This is the axle of a load wheel on the carriage of a vacuum gate valve. When the valve is shut, four such wheels pass the pressure on the gate into the body.

Measured from the inner face of the 304L bar that holds the wheel:

- The bar is 25 mm thick. Its two cheeks, at 0 to 3.2 and 21.8 to 25 mm, have 12 mm bores.
- Between them sits a bearing of 12 mm bore and 15.9 mm width, with a 1.2 mm washer at each side.
- Other moving parts leave 3 mm free inside the bar. To fit or draw a pin, the bar is first unscrewed from the carriage, which clears that side. Outside it the pocket's wall comes within 5.5 mm.

Further needs:

- Carry 3 kN across the axis, and stay in place for 80,000 cycles.
- Come out at a service without damage to bar or bearing.
- Bear high vacuum and a bake at 150 °C.
- Yearly need: 480.

The pin is a short beam between two thin cheeks. Taking all 3 kN at mid-span, on 21.8 mm between the cheeks' middles, the bending stress is 3,000 x 21.8 / 4 / 169 mm³ = 97 MPa. That is low for 17-4PH. This steel is also harder than the 304L bar, so the pin is less apt to seize when it is drawn.

It is turned to 11.98 mm, a slip fit in the 12 mm bores, and needs no press to come out.

The head goes inside the bar, where only 3 mm is free, so it is 1.5 mm thick and 16 mm across. At the outer end a groove of 8 mm diameter takes a retaining ring, with 0.2 mm of play beyond the bar. The tip stands out 3 mm of the 5.5 available.

The shank's edge beside the groove has a 0.4 mm chamfer. Without it, that corner could catch on the bearing as the pin goes in.

The part in FreeCAD (millimetres):

```python
"""Wheel pin. The bar's inner face is z = 0, under the head; the shank runs outward through the bar toward -z."""

import FreeCAD as App
import Part
from FreeCAD import Vector

BAR_W = 25
WHEEL_BEARING = (12, 18.5, 32, 15.9)  # 3201: bore, inner ring, outside, width
PIN_HEAD_RIM = 2
PIN_HEAD_T = 1.5
PIN_TIP = 3
PIN_LEAD = 0.4
CLIP_GROOVE = 8
CLIP_SLOT = 1.1
CLIP_PLAY = 0.2


def turned(points):
    """Revolves a closed outline of (radius, z) about Z."""
    corners = [Vector(x, 0, z) for x, z in points]
    outline = Part.Face(Part.makePolygon(corners + corners[:1]))
    return outline.revolve(Vector(0, 0, 0), Vector(0, 0, 1), 360)


d = WHEEL_BEARING[0]
grip = BAR_W
play = 0.02

r, head, groove, tip = (d - play) / 2, d / 2 + PIN_HEAD_RIM, -grip - CLIP_PLAY, -grip - PIN_TIP
pin = turned([
    (0, tip),
    (r - 0.5, tip),
    (r, tip + 0.5),
    (r, groove - CLIP_SLOT),
    (CLIP_GROOVE / 2, groove - CLIP_SLOT),
    (CLIP_GROOVE / 2, groove),
    (r - PIN_LEAD, groove),
    (r, groove + PIN_LEAD),
    (r, 0),
    (head, 0),
    (head, PIN_HEAD_T - 0.5),
    (head - 0.5, PIN_HEAD_T),
    (0, PIN_HEAD_T),
])

result = pin
Part.show(result)
```
